Parallel to a robot's lower arm runs this link, which keeps the tool level. It joins two pins 700 mm apart, each with two 17 × 40 × 12 mm ball bearings side by side, centred on one plane. The lug beside each pin stands 18 mm from that plane, on opposite sides at the two ends; between the pins a wall stands 15 mm away. Near the lower pin that wall is thickened right through the plane: its rear edge stands upright 37 mm ahead of the pin, and its top climbs forward from 12 mm below the pin to 62 mm above it, 121 mm ahead. A fixed drum of 135 mm radius lies in the link's plane, centred 225 mm ahead of the lower pin and 48 mm below it, while the link swings from 45° to 169° above level rearward. Holding the load still takes under 1 kN; one kind of crash pushes with 15.6 kN. 300 a year are built.

At 169° the straight line between the pins passes 90 mm from the drum's centre, well inside its 135 mm radius. So the link has to be bent. It bows 162 mm to the side, which leaves about 38 mm to the drum. In the plane of the swing, the tightest gap is to the thickened wall near the lower pin: about 9 mm at 169°. Sideways, the link's 22 mm thickness leaves 15 − 11 = 4 mm to the rest of the wall.

That bow turns the crash's push into bending: 15.6 kN × 162 mm = 2.5 kN m. The section is 56 mm by 22 mm, with shallow panels sunk 3 mm into both faces between edge ribs 7 mm wide and slanting ribs about 4 mm wide. Its modulus of about 10,200 mm³ gives some 250 MPa, and the curve and the direct push together raise the inner edge to an estimated 314 MPa. Ductile iron yields at 320, so there is almost nothing to spare, and the link must be inspected after such a crash.

A bent bar with thick eyes suits sand casting. Each eye is 32 mm wide, bored 40 mm from one side against a shoulder, with a circlip groove. Both bearing seats are finished in one set-up, which keeps them parallel.

CAD program (CadQuery, mm):

```python
"""Rear link. X runs from the lower pin to the upper one, and the drum lies on the +Y side.
The bearings' middle plane is at z = 40, and the wall stands beyond it on the +Z side."""

import math
import cadquery as cq

LEAD = 0.8  # lead-in chamfer of every seat
DRAFT = 1.5

ARM = 700  # between the two pins
PIN_D = 17
LUG_T = 18
SPACER_T = 6
LINK_BEARING = (PIN_D, 40, 12)
EYE_W, EYE_R, EYE_SHOULDER = 32, 28, 4
LINK_CLIP = (42.5, 1.75, 1.85)
LUG_Z = 4  # free face of the lug beside the upper pin
REAR_EYE_Z = LUG_Z + LUG_T + SPACER_T - EYE_SHOULDER
LINK_KNEE, LINK_BEND_R, LINK_W, LINK_Z = (230, -180), 130, 56, (29, 51)
LATTICE_PITCH, LATTICE_RIB, PANEL_DEPTH = 42, 7, 3

middle, half = sum(LINK_Z) / 2, (LINK_Z[1] - LINK_Z[0]) / 2

# Spine: two straight legs with a bend at the knee
knee_x, knee_y = LINK_KNEE
leg_in, leg_out = math.hypot(knee_x, knee_y), math.hypot(ARM - knee_x, knee_y)
turn = math.atan2(-knee_y, ARM - knee_x) - math.atan2(knee_y, knee_x)
setback = LINK_BEND_R * math.tan(turn / 2)
bend_start = (knee_x * (1 - setback / leg_in), knee_y * (1 - setback / leg_in))
bend_end = (knee_x + (ARM - knee_x) * setback / leg_out, knee_y * (1 - setback / leg_out))
path = (
    cq.Workplane("XY")
    .lineTo(*bend_start)
    .tangentArcPoint(bend_end, relative=False)
    .lineTo(ARM, 0)
    .wire()
    .val()
)
length = path.Length()


def beside(s, side):
    """The point at length s along the spine, so far to its left."""
    p, t = path.positionAt(s / length), path.tangentAt(s / length)
    return (p.x - t.y * side, p.y + t.x * side)


# Bent so that it clears the fixed drum when the arm leans out
s1, s2, w = leg_in - setback, length - leg_out + setback, LINK_W / 2
web = (
    cq.Workplane("XY", origin=(0, 0, middle))
    .moveTo(*beside(0, -w))
    .lineTo(*beside(s1, -w))
    .tangentArcPoint(beside(s2, -w), relative=False)
    .lineTo(*beside(length, -w))
    .tangentArcPoint(beside(length, w), relative=False)
    .lineTo(*beside(s2, w))
    .tangentArcPoint(beside(s1, w), relative=False)
    .lineTo(*beside(0, w))
    .tangentArcPoint(beside(0, -w), relative=False)
    .close()
    .extrude(half, taper=3)
    .faces(">Z")
    .edges()
    .fillet(2)
)
eyes = (
    cq.Workplane("XY", origin=(0, 0, middle))
    .pushPoints([(0, 0), (ARM, 0)])
    .circle(EYE_R + 1)
    .extrude(REAR_EYE_Z + EYE_W - middle, taper=DRAFT)
)
link = web.union(eyes).mirror("XY", (0, 0, middle), union=True)

# A lattice of ribs on both faces
count = int((length - 4 * EYE_R) / LATTICE_PITCH) - 1
for k in range(count):
    s = length / 2 + (k - (count - 1) / 2) * LATTICE_PITCH
    side = (-1) ** k * (LINK_W / 2 - LATTICE_RIB)
    long = -((-1) ** k) * (LATTICE_PITCH - LATTICE_RIB * 0.7)  # signed, so that the corners run counterclockwise
    a, b = beside(s - long, side), beside(s + long, side)
    chord_middle = cq.Vertex.makeVertex((a[0] + b[0]) / 2, (a[1] + b[1]) / 2, 0)
    bow = max(path.distance(chord_middle) - abs(side), 0)  # inside the bend a panel's straight side stands back by so much, and leaves the rib whole
    corners = [beside(s - long, side - bow), beside(s + long, side - bow), beside(s, -side)]
    panel = cq.Sketch().polygon(corners + corners[:1]).vertices().fillet(3.5)
    recess = (
        cq.Workplane("XY", origin=(0, 0, LINK_Z[0]))
        .placeSketch(panel)
        .extrude(PANEL_DEPTH, taper=20)
        .faces(">Z")
        .edges()
        .fillet(2)
    )
    link = link.cut(recess).cut(recess.mirror("XY", (0, 0, middle)))

# Two 6203 bearings against a shoulder, kept in their eye by a circlip
seat_r = LINK_BEARING[1] / 2
shoulder_r = seat_r - 2.5
shoulder_z = REAR_EYE_Z + EYE_W - EYE_SHOULDER
clip_r, clip_z = LINK_CLIP[0] / 2, REAR_EYE_Z + EYE_SHOULDER
bore = (
    cq.Workplane("XZ")
    .polyline([
        (0, REAR_EYE_Z - 1),
        (seat_r + LEAD, REAR_EYE_Z - 1),
        (seat_r + LEAD, REAR_EYE_Z),
        (seat_r, REAR_EYE_Z + LEAD),
        (seat_r, clip_z - LINK_CLIP[2]),
        (clip_r, clip_z - LINK_CLIP[2]),
        (clip_r, clip_z),
        (seat_r, clip_z),
        (seat_r, shoulder_z),
        (shoulder_r + LEAD, shoulder_z),
        (shoulder_r, shoulder_z + LEAD),
        (shoulder_r, REAR_EYE_Z + EYE_W + 1),
        (0, REAR_EYE_Z + EYE_W + 1),
    ])
    .close()
    .revolve(360, (0, 0, 0), (0, 1, 0))
)

result = link.cut(bore).cut(bore.translate((ARM, 0, 0)))
```
